The hub fixes a robot's plastic wheel to its gearmotor shaft. Take the outer face of the shaft's ball bearing as zero and measure outwards.

The shaft is 4 mm in diameter and ends at 10.5. A flat 0.5 deep starts at 0.3. The bearing's inner ring is 5.6 mm outside and turns with the shaft; its outer ring stands still. Two fixed screw heads beside the bearing come within 4.85 mm of the axis and stand 2 high.

The wheel's inner face is at 3. It has a recess 9.5 in diameter and 1 deep, then a 7 mm socket whose floor is at 9.5. A 4.2 mm bore runs on through the wheel and lets the shaft's end pass. The joint carries 50 mNm in both directions, with frequent reversals. Students must be able to take wheel and hub off the shaft together with a small key. Indoor use, ten a year.

Torque has to pass from a steel shaft into soft plastic, and the hub must still come off. I turn it from C360 brass, which cuts freely and holds a small thread.

A 0.3 long land of 5.4 diameter touches only the bearing's inner ring. Behind it, a 9 mm collar clears the fixed screw heads by 0.35. The collar ends at 4, on the floor of the wheel's recess, which sets the wheel's position.

An M2 set screw at 1.9 bears on the shaft's flat; its hole lies in the open gap before the wheel. The collar's wall gives a 3 mm screw enough length to end flush.

The spigot is 5 long and 7.08 over its straight knurl, so it presses into the 7 mm socket and grips in both directions. It stops 0.5 short of the socket's floor. Bore, spigot and land are cut in one chucking so that the wheel runs true.

The model, in CadQuery:

```python
"""Hub."""

import cadquery as cq

M2 = 2
SHAFT_D = 4
PILOT_L = 1.5
BEARING_W = 4
BEARING_Z = PILOT_L + 0.5  # the bearing's inner end; this, BRACKET_T (its outer face, the hub's zero) and WHEEL_Z are measured from the gearmotor's front face
BRACKET_T = BEARING_Z + BEARING_W
LEAD_IN = 0.3
WHEEL_Z = 9
COLLAR_D = 9
COLLAR_SINK = 1
HUB_LAND_D, HUB_LAND_L = 5.4, 0.3
SPIGOT_D = 7
SPIGOT_L = 5
SPIGOT_GRIP = 0.08  # over the straight knurl, which is drawn smooth
HUB_L = WHEEL_Z + COLLAR_SINK - BRACKET_T
SET_SCREW_Z = 1.9

hub = (
    cq.Workplane("XY")
    .circle(HUB_LAND_D / 2)
    .extrude(HUB_LAND_L)  # bears on the inner ring only
    .faces(">Z")
    .workplane()
    .circle(COLLAR_D / 2)
    .extrude(HUB_L - HUB_LAND_L)
    .faces(">Z")
    .workplane()
    .circle((SPIGOT_D + SPIGOT_GRIP) / 2)
    .extrude(SPIGOT_L)
    .faces(">Z")
    .edges()
    .chamfer(LEAD_IN)
    .faces(">Z")
    .workplane()
    .hole(SHAFT_D)  # H7
)
set_screw = (
    cq.Workplane("XZ", origin=(0, 0, SET_SCREW_Z))
    .circle(M2 / 2)
    .extrude(-COLLAR_D)
)

result = hub.cut(set_screw)
```
